A 3 mm vacuum tube and a 2 mm cable climb through a robot's shoulder. They must not rub on the spindle around them, which turns at another speed, and must not twist. Design the duct that protects them and turns with the arm.

Heights are from the face of the slip ring below.

- The slip ring's shaft is 8 mm across and ends at 15 mm. Its case rises to 1.5 mm. The duct must turn this shaft; allow 0.1 N m.
- The spindle's bore is 11.8 mm, from 2 to 204 mm.
- At the top, a sheet bridge fixed to the arm lies from 216.3 to 217.2 mm. Its window is 7.5 mm long in the arm's direction and 9.9 mm wide; in front it runs on, 6.35 mm wide, to 9 mm from the axis, which gives the lines room to bend. The lines leave over it, along the arm.
- A lid closes the space at 219 mm; a groove in it gives the lines 1.4 mm more.

The arm and the slip ring are never quite in line. 300 robots a year.

Standard 3/8 inch stainless tube suits both ends: 9.525 mm outside leaves 1.1 mm to the spindle, and a 0.7 mm wall leaves an 8.1 mm bore that slips over the 8 mm shaft for bonding. So the piece is sawn from stock and only one end is milled.

It is 215 mm long. Standing 3 mm above the slip ring's face, it overlaps the shaft by 12 mm and ends 0.8 mm above the bridge, under the lid.

A slot 6.35 mm wide and 8 mm deep is milled across the top, one wall at a time. It leaves two prongs, which stand in the bridge's window with about 0.2 mm of play across the arm and 0.3 mm along it. The arm turns the tube through them, and the play takes up the misalignment that a fixed joint would put on the slip ring. The two lines, 5 mm side by side, leave between the prongs. A sharp edge on so thin a wall could cut them, so both ends and the slot are broken by 0.2 mm, inside and out, before the lines are drawn in. The model leaves four edges sharp, each 0.4 mm long, where the slot's sides meet the prongs' top faces; a file breaks these too. Passivated, it needs no coating that could rub off.

The model, in build123d:

```python
"""Line tube. It turns with the upper arm and drives the slip ring, so that the lines in it never twist; its two prongs float in the bridge.

z starts at the tube's foot, 3 mm above the slip ring's face; x points along the arm."""

from build123d import *

EDGE = 0.2  # breaks both ends and the slot, inside and out, so that nothing cuts the lines; the four short edges between slot and top face are filed
LINE_TUBE_D = 9.525
LINE_TUBE_WALL = 0.7
LINE_TUBE_L = 215
LINE_TUBE_SLOT = (6.35, 8)


def corners(profile, edge=EDGE):
    """A turned section (diameter, z and perhaps its own chamfer), counter-clockwise, as radii with its outside corners chamfered."""
    points, out = [Vector(p[0] / 2, p[1]) for p in profile], []
    for k, here in enumerate(points):
        back, ahead = (points[k - 1] - here).normalized(), (points[(k + 1) % len(points)] - here).normalized()
        size = profile[k][2] if len(profile[k]) > 2 else edge * (here.X > 0 and ahead.cross(back).Z > 0.99)
        out += [here + back * size, here + ahead * size] if size else [here]
    return [(p.X, p.Y) for p in out]


def section(profile, edge=EDGE):
    with BuildSketch(Plane.XZ) as half:
        Polygon(*corners(profile, edge), align=None)
    return half.sketch


def tube(bore, outside, height):
    return [(bore, 0), (outside, 0), (outside, height), (bore, height)]


width, depth = LINE_TUBE_SLOT
with BuildPart() as duct:
    # Turned from the y axis, so that the surfaces' seams run up a prong and stay clear of the slot's edges
    revolve(Rot(0, 0, 90) * section(tube(LINE_TUBE_D - 2 * LINE_TUBE_WALL, LINE_TUBE_D, LINE_TUBE_L)), Axis.Z)
    with BuildSketch(Plane.YZ):
        with Locations((0, LINE_TUBE_L)):
            SlotOverall(2 * depth, width, rotation=90)
    extrude(amount=LINE_TUBE_D, both=True, mode=Mode.SUBTRACT)
    slot_edges = duct.edges().filter_by_position(Axis.Z, LINE_TUBE_L - depth - 0.01, LINE_TUBE_L - 1)
    chamfer(slot_edges.filter_by(Axis.X, reverse=True), EDGE)  # those along x only part the slot's sides from its round floor

result = duct.part
```
